A spiral spring sits in an acetal drum inside an artificial forearm, and the drum needs a lid. It stays shut for life.

Take the drum's open face and its axis as zero:
- Drum: 34.0 mm bore at the mouth, 37.2 mm outside.
- Spring strip: its edge lies 0.7 mm below the face.
- Arbor: 7.96 mm, turns in the middle.
- Belt pin: 2 mm, parallel to the axis, at radius 20.8. Its other end is held in the drum's floor. The belt pulls on its middle with up to 60 N.
- A wheel's hub turns 1.6 mm above the face.

We build 1,500 a year. Some grease, no water to speak of.

Acetal welds to acetal, so the lid is moulded in the drum's own material and welded on. It is 1.5 mm thick, which leaves 0.1 mm under the turning hub.

A lip on the inner face centres it. Its outside is a plain taper, from 34.6 mm at the inner face to 33.4 mm at its edge: that gives the 0.3 mm a side that an ultrasonic weld in acetal needs at this size, and room below for the melt. The lid first stands 0.3 mm off the drum, and is welded down until the faces meet. A lip of 34.04 mm would only just fill the bore: 0.02 mm a side is less than the scatter of two mouldings and leaves next to nothing to melt, so that weld couldn't be relied on. The lip is only 0.6 mm high, to stay 0.1 mm off the spring's edge.

The outline is a 38 mm disc drawn out to a lug round the belt pin. Half the belt's pull, 30 N, comes here: on 2 x 1.5 mm that is 10 MPa. The pin's hole is 1.96 mm, for a press fit. The arbor has 0.1 mm a side in an 8.16 mm hole. The mould parts at the inner face.

The model, in CadQuery:

```python
"""Drum lid."""

import math
import cadquery as cq

BARREL_R = 18.7
BARREL_BORE_R = 17
BARREL_Y = (5.9, 7.4, 22)
BARREL_PIN = (20.8, 135)
ARBOR_D = 8


def polar(r, angle, centre=(0, 0)):
    return (centre[0] + r * math.cos(math.radians(angle)), centre[1] + r * math.sin(math.radians(angle)))


def drum_end(thickness):
    r, pin_r = BARREL_R + 0.3, 2.4
    span, angle = BARREL_PIN
    pin = polar(span, angle)
    spread = math.degrees(math.acos((r - pin_r) / span))
    return (
        cq.Workplane("XY")
        .moveTo(*polar(r, angle + spread))
        .threePointArc(polar(r, angle + 180), polar(r, angle - spread))
        .lineTo(*polar(pin_r, angle - spread, pin))
        .threePointArc(polar(pin_r, angle, pin), polar(pin_r, angle + spread, pin))
        .close()
        .moveTo(0, 0)
        .circle(ARBOR_D / 2 + 0.08)
        .moveTo(*pin)
        .circle(0.98)
        .extrude(thickness)
    )


LID_T, LID_LIP = BARREL_Y[1] - BARREL_Y[0], 0.6
LID_MELT = 0.3  # the lip's taper is this much larger than the bore a side at its root, for the weld, and this much smaller at its edge

lip = (
    cq.Workplane("XZ")
    .polyline([
        (BARREL_BORE_R - 1.3, 0),
        (BARREL_BORE_R - 1.3, -LID_LIP),
        (BARREL_BORE_R - LID_MELT, -LID_LIP),
        (BARREL_BORE_R + LID_MELT, 0),
    ])
    .close()
    .revolve(360, (0, 0, 0), (0, 1, 0))
)

result = drum_end(LID_T).union(lip)
```
